Each thigh of a toy robot is a link made from two of these, turned end for end and joined by two M3 screws 10 mm apart. From the M3 hip pivot as datum, the M3 knee pivot lies 40.3 mm lower, and the link's outer face there is 6.4 mm further out. Both pivot faces must be upright, because each is clamped flat by a nut. A tight pivot can load the link with 0.25 N·m about its own axis, and the pair must not fold at the joint. Play is indoors; 200,000 pieces a year.

The link must step outward and still end in two upright faces, so each half gets one bend. At 16° the slanted middle makes the 6.4 mm step with two screws in the overlap, and identical halves need only one die.

Measured in mid sheet from the corner, the pivot hole is 10.3 mm up the upright leg. The joint holes are 5.3 and 15.3 mm along the slanted one. An M3 nut reaches 3.2 mm from its centre, so it stays about 2 mm clear of the bend.

All three holes are 3.3 mm: one for a close pivot, and two so that the screws key the halves in line. The sheet is stainless steel 430, 9.6 × 0.76 mm, and 0.25 N·m in its own plane gives only about 22 MPa at a hole. It is stamped and bent from coil, then tumbled.

The part in CadQuery (millimetres):

```python
"""Obtuse bracket, drawn lying down: its upright leg is flat along x from the pivot hole, and its slanted leg rises toward +z."""

from math import cos, radians, sin, tan
import cadquery as cq

HEIGHT = 170
PITCH = 10
HOLE = 4
FIT = 3.3  # a hole that turns on its screw or keys a piece on it; it lies under the head or nut
WIDTH = 9.6  # of every strip and bracket
T = 0.76  # all strips and brackets
BEND_R = 0.8
NUT_H = 2.4
BAND = (45, 9.5, [FIT, HOLE], [HOLE] * 3)  # its web stops the thighs' forward swing
BRIDGE_BRACKET = (2 * (BAND[1] + PITCH - T), 7.5, [HOLE], [FIT, HOLE, FIT])  # carries the neck from chest to back
FACE_BRACKET = (30, 6.5, [HOLE], [HOLE] * 3)
NECK_BRACKET = (FACE_BRACKET[0] - 2 * T, 10.5, [HOLE], [FIT])  # nests in a face bracket
PELVIS_BRACKET = (23, 9, [FIT], [HOLE])
SMALL_BRACKET = (13.5, 9, [HOLE], [HOLE])
ROLLER_D = 15
TORSO_SLANT = 10  # the front rails run down and forward
THIGH_SLANT = 16
RAIL = 4 * PITCH  # the torso's rails are five-hole strips
ANKLE_Z = ROLLER_D / 2
KNEE_Z = ANKLE_Z + 5 * PITCH
EYE_Z = HEIGHT - WIDTH / 2
NECK_Z = EYE_Z - PITCH - NECK_BRACKET[1]
SHOULDER_Z = NECK_Z - BRIDGE_BRACKET[1]
HIP_Z = SHOULDER_Z - RAIL * cos(radians(TORSO_SLANT))
LEG_IN_X = PELVIS_BRACKET[0] / 2 + 2 * NUT_H + T  # the two leg strips' faces toward each other
LEG_OUT_X = LEG_IN_X + SMALL_BRACKET[0]
HIP_X = BAND[0] / 2 - T  # outer faces of the thigh's upper and lower bracket
KNEE_X = LEG_OUT_X - NUT_H
THIGH_RUN = (KNEE_X - HIP_X - T * cos(radians(THIGH_SLANT))) / sin(radians(THIGH_SLANT))
OBTUSE_SLANT_LEG = (THIGH_RUN - PITCH) / 2
OBTUSE_PLUMB_LEG = (HIP_Z - KNEE_Z - THIGH_RUN * cos(radians(THIGH_SLANT)) + T * sin(radians(THIGH_SLANT))) / 2


def leg(plane, reach, hole, holes):
    """A strip from its round end, centred on the plane's origin, to the bend."""
    return (
        cq.Workplane(plane)
        .moveTo(reach, -WIDTH / 2)
        .lineTo(0, -WIDTH / 2)
        .threePointArc((-WIDTH / 2, 0), (0, WIDTH / 2))
        .lineTo(reach, WIDTH / 2)
        .close()
        .pushPoints([(k * PITCH, 0) for k in range(holes)])
        .circle(hole / 2)
        .extrude(T)
    )


def bent_strip(flat_leg, raised_leg, angle, hole, raised_holes):
    """One hole, which is the origin, then a bend and so many holes more. Legs are measured in mid sheet, from the corner to the nearest hole."""
    setback = (BEND_R + T / 2) * tan(radians(angle / 2))
    bend_x = flat_leg - setback
    hinge_z = T + BEND_R
    raised_reach = raised_leg - setback + (raised_holes - 1) * PITCH
    raised_end = cq.Plane(origin=(bend_x + raised_reach, 0, 0), xDir=(-1, 0, 0), normal=(0, 0, 1))

    flat = leg(cq.Plane.XY(), bend_x, hole, 1)
    raised = leg(raised_end, raised_reach, hole, raised_holes).rotate(
        (bend_x, 0, hinge_z), (bend_x, -1, hinge_z), angle
    )
    bend = (
        cq.Workplane("YZ", origin=(bend_x, 0, 0))
        .moveTo(0, T / 2)
        .rect(WIDTH, T)
        .revolve(angle, (0, hinge_z, 0), (-1, hinge_z, 0))
    )
    return flat.union(bend).union(raised)


OBTUSE = (OBTUSE_PLUMB_LEG, OBTUSE_SLANT_LEG, THIGH_SLANT, FIT, 2)

result = bent_strip(*OBTUSE)
```
